- Job: let the light of two red lamps out of the tail of a small toy drone, and close the opening there.
- Datum: middle of the deck's rear edge, at its top face; y rearward, z up.
- Deck: 1.2 mm thick. Below z = -1.2 the battery's way must stay free.
- A rib on the deck, 1.3 mm high, has its rear face at y = -1.1.
- Shell: it comes down over the deck last. Its opening narrows from 22.9 mm at z = -1.2 to 22.2 mm at its top, z = 5.0. Beside the opening, its inner face is at about y = 0.3 and its outer face at about y = 1.6.
- Lamps: 3 mm across, at x = ±7, z = 2.9, with tips at y = -2.8.
- Load: knocks in crashes only. Dry use.
- 100,000 a year. It must go in without adhesive.

The piece has to pass light, take knocks and stay in place without glue. Clear polycarbonate does the first two and is tougher than acrylic. Injection moulding gives the stepped shape in one shot.

A flange, 25 x 5.9 x 1.1 mm, stands on the deck between the rib and the shell's inner wall, with 0.1 mm of play at the rib. It is at least 2 mm wider than the opening, so the closed shell traps it.

The window in front of the flange is 22 x 6.1 mm and 1.6 mm thick, which brings its face to y = 1.7, about level with the shell. It leaves 0.1 to 0.4 mm at each side of the opening, which narrows upward, and 0.1 mm at the top. It reaches down to z = -1.2, so it covers the deck's edge and stays clear of the battery. Both lamps shine through it whole: they end at x = ±8.5 and z = 4.4, inside the window's 11 and 4.9.

The model, in FreeCAD:

```python
"""Tail lens."""

import FreeCAD as App
import Part
from FreeCAD import Vector

WALL = 1.2
PLAY = 0.1
DECK_Z = 16.8
DECK_END = 57.5
DECK_TOP = DECK_Z + WALL
LENS_HALF, LENS_TOP, LENS_FACE, LENS_FLANGE = 11, 22.9, 59.2, 1.1  # tail lens


def block(x, y, z):
    """A box between three pairs of limits."""
    return Part.makeBox(*(abs(b - a) for a, b in (x, y, z)), Vector(min(x), min(y), min(z)))


def make_tail_lens():
    """The window of the two red lights, held by its flange between deck and top shell. The brief's datum lies at (0, DECK_END, DECK_TOP) here, which is (0, 57.5, 18)."""
    flange = block((-LENS_HALF - 1.5, LENS_HALF + 1.5), (DECK_END - LENS_FLANGE + PLAY, DECK_END + PLAY), (DECK_TOP, LENS_TOP + 1))
    window = block((-LENS_HALF, LENS_HALF), (DECK_END + PLAY, LENS_FACE), (DECK_Z, LENS_TOP))
    window = window.makeFillet(0.5, [e for e in window.Edges if e.BoundBox.YLength > 1])
    return flange.fuse(window).removeSplitter()


result = make_tail_lens()
Part.show(result)
```
